Design the live metal end that seals a 1.5 mm conductor to an alumina tube inside a vacuum gauge head. Take the conductor's shoulder as datum: it is 2.3 mm across and the part rests on it, while the 1.5 mm shank passes up through. The tube's end sits 3 mm above the datum; it is 6.4 mm outside before metallising, which adds 0.02 mm a side, with a 2.1 mm bore. A loose ceramic disc with a 2.5 mm hole lies directly below the datum and must not slide up past the part. An earthed 13 mm bore surrounds the part; from 6.3 mm above the datum it narrows in a cone to a 9 mm throat, whose edge is 7.0 mm above the datum. At 3.3 kV I want at least 2 mm clear. Both joints are vacuum brazed in one stack, then see 6 bar and 0 to 80 °C.

The joint to the ceramic decides the material: Kovar shrinks with alumina as the braze cools. The part is turned from bar with both seats in one chucking, so wire and tube share an axis, and it is nickel plated for the filler.

A socket 6.5 mm across and 2 mm deep takes the tube's foot with 0.05 mm a side, 0.02 mm for the metallising and 0.03 mm for the filler. Its wall is 0.5 mm, thin enough to give a little rather than load the ceramic. The tube stands on the socket's floor, which sets its height.

The conductor's hole is 1.55 mm and 3 mm long, which gives a long braze with 0.025 mm a side. Its lower 2 mm run through a 4.5 mm hub, wide enough to stop the loose disc. The outside is 7.5 mm, so 2.75 mm remain to the earthed bore. The throat's edge is nearer: it lies 0.75 mm further out than the cup's rim and 2.03 mm above it, so 2.16 mm away. That keeps the 2 mm, but the cup can't grow taller or wider by much.

The part in CadQuery (millimetres):

```python
"""End cup."""

import cadquery as cq

CUP_D = 7.5
CUP_H = 5
CUP_FLOOR = 3
CUP_HOLE = 1.55
HUB_D, HUB_H = 4.5, 2  # the hub round the conductor
CUP_BORE = 6.5

cup = (
    cq.Workplane("XY")
    .circle(HUB_D / 2)
    .extrude(HUB_H)
    .faces(">Z")
    .workplane()
    .circle(CUP_D / 2)
    .extrude(CUP_H - HUB_H)
    .faces(">Z")
    .workplane()
    .cboreHole(CUP_HOLE, CUP_BORE, CUP_H - CUP_FLOOR)
)

result = cup
```
